Wanted: the fixed half of a cable guide under the deck of a harvesting robot, 40 a year. A band of wires, 3.5 mm thick and 10 mm high, rolls in a loop between a turning drum and this part as the arm swings 180 degrees each way.

The datum is the drum's axis and the deck's underside. Angles run anticlockwise from straight ahead, seen from above.
- Drum: 40 mm radius, with a lip of 46 mm whose top is 27.4 mm below the deck. The band's lower edge runs at that level.
- Loop: 17 mm radius on its centreline; its middle travels from 126 to 254 degrees.
- The band arrives from ahead on the left, parallel to the robot's length, and must be anchored before it reaches the curve at 90 degrees.
- Deck: 8 mm thick, M3 threads on an 83.5 mm radius at 110, 180 and 255 degrees.

Keep within 90 mm to either side of the axis and 42 mm below the deck. Only the band's own weight and drag act on it.

Drum, band and loop fix the wall's inner radius: 40 + 3.5 + 2 x 17 = 77.5 mm. The floor lies level with the drum's lip and starts at 47 mm radius, 1 mm clear of it.

The loop reaches past its middle. Its bend covers about 19 degrees more on the far side, up to 273 degrees, and behind it the band lies along the wall all the way from 90 degrees. I run the tray from 90 to 275. From 90 degrees a straight tail reaches 36 mm forward, and the band is tied to it there, so the pull of the rolling loop ends at the tie.

Walls and floor are 2 mm thick, and the wall is 14 mm high for a 10 mm band. Three 10 mm posts hang the tray from the deck. Their screws are sunk from below until 4 mm is left to clamp, so short M3 x 10 screws do.

The load is tiny and the shape awkward, so it is printed in PA12 as one piece.

CAD program (build123d, mm):

```python
"""Feed tray. Hangs from the deck, about the drum's axis. The band is tied to its tail, lies along its wall, and rolls its loop on its floor.

The origin is on the drum's axis, level with the top of the floor, 27.4 below the deck's underside; x runs forward and z up."""

import math
from build123d import *

CLEAR = {2: 2.2, 2.5: 2.7, 3: 3.4, 4: 4.5, 5: 5.5, 6: 6.6, 8: 9}  # clearance holes
UP = (0, 0, 1)
DOWN = (0, 0, -1)
FORE = (1, 0, 0)
MID_Z = 290
DECK_Z = 373
SHELF_T = 5
LARGE = dict(length=58.5, width=33.5, thick=44, head=13.75, horn=26, proud=2.6, screw=2.5, circle=22, sides=((-4, -36), 16), foot=(16, 16), corners=((10.5, -41.5), 27))
SHIM_T = 1
HORN_Z = MID_Z + SHELF_T + SHIM_T + LARGE["thick"] + LARGE["proud"]
HUB_FLOOR = 3
FEED_WIRES = ((3.5, "red plastic"), (3.5, "black rubber"), (3, "black rubber"))  # plus, minus and the data pair stand on each other, laced into a band
FEED_T, FEED_H, FEED_Z, FEED_WALL = FEED_WIRES[0][0], sum(d for d, _ in FEED_WIRES), HORN_Z + HUB_FLOOR, 2
DRUM_R = 40
DRUM_LIP_R = 46
FEED_LOOP_R = 17
FEED_TRAY_R, FEED_TRAY_SPAN, FEED_TRAY_H, FEED_TAIL = DRUM_R + FEED_T + 2 * FEED_LOOP_R, (90, 275), 14, 36
FEED_POSTS, FEED_POST_R, FEED_POST_D, FEED_POST_GRIP = (110, 180, 255), FEED_TRAY_R + 6, 10, 4


def radial(r, angle, about=(0, 0)):
    return (about[0] + r * math.cos(math.radians(angle)), about[1] + r * math.sin(math.radians(angle)))


def facing(at, way=UP, x=None):
    """A place at a point, with its z along way."""
    return Plane(origin=at, z_dir=way, x_dir=x).location


def on(points, z, way=UP):
    """Places on a level face."""
    return [facing((*p, z), way, FORE) for p in points]


def block(x, y, z, mode=Mode.ADD):
    with Locations((min(x), min(y), min(z))):
        Box(abs(x[1] - x[0]), abs(y[1] - y[0]), abs(z[1] - z[0]), align=Align.MIN, mode=mode)


def bosses(d, height, places):
    with Locations(*places):
        Cylinder(d / 2, height, align=(Align.CENTER, Align.CENTER, Align.MIN))


def holes(d, depth, places):
    """Holes that go in against each place's z."""
    with Locations(*places):
        Cylinder(d / 2, depth, align=(Align.CENTER, Align.CENTER, Align.MAX), mode=Mode.SUBTRACT)


def outline(*points, mode=Mode.ADD):
    """A polygon in a sketch, whichever way round its points go."""
    area = sum(a[0] * b[1] - b[0] * a[1] for a, b in zip(points, points[1:] + points[:1]))
    return Polygon(*(points if area > 0 else points[::-1]), align=None, mode=mode)


CAP_HEAD = {2: 3.8, 2.5: 4.5, 3: 5.5, 4: 7, 5: 8.5, 6: 10}  # ISO 4762

outside, top = FEED_TRAY_R + FEED_WALL, DECK_Z - FEED_Z
posts = [radial(FEED_POST_R, angle) for angle in FEED_POSTS]
with BuildPart() as tray:
    with BuildSketch(Plane(origin=(0, 0, 0), x_dir=radial(1, FEED_TRAY_SPAN[0]), z_dir=radial(1, FEED_TRAY_SPAN[0] - 90))):
        outline((DRUM_LIP_R + 1, -FEED_WALL), (outside, -FEED_WALL), (outside, FEED_TRAY_H), (FEED_TRAY_R, FEED_TRAY_H), (FEED_TRAY_R, 0), (DRUM_LIP_R + 1, 0))
    revolve(axis=Axis.Z, revolution_arc=FEED_TRAY_SPAN[1] - FEED_TRAY_SPAN[0])
    block((0, FEED_TAIL), (FEED_TRAY_R - FEED_T, outside), (-FEED_WALL, 0))
    block((0, FEED_TAIL), (FEED_TRAY_R, outside), (0, FEED_H))
    bosses(FEED_POST_D, top + FEED_WALL, on(posts, -FEED_WALL))
    holes(CLEAR[3], FEED_POST_GRIP, on(posts, top))
    holes(CAP_HEAD[3] + 1, top + FEED_WALL - FEED_POST_GRIP, on(posts, -FEED_WALL, DOWN))

result = tray.part
```
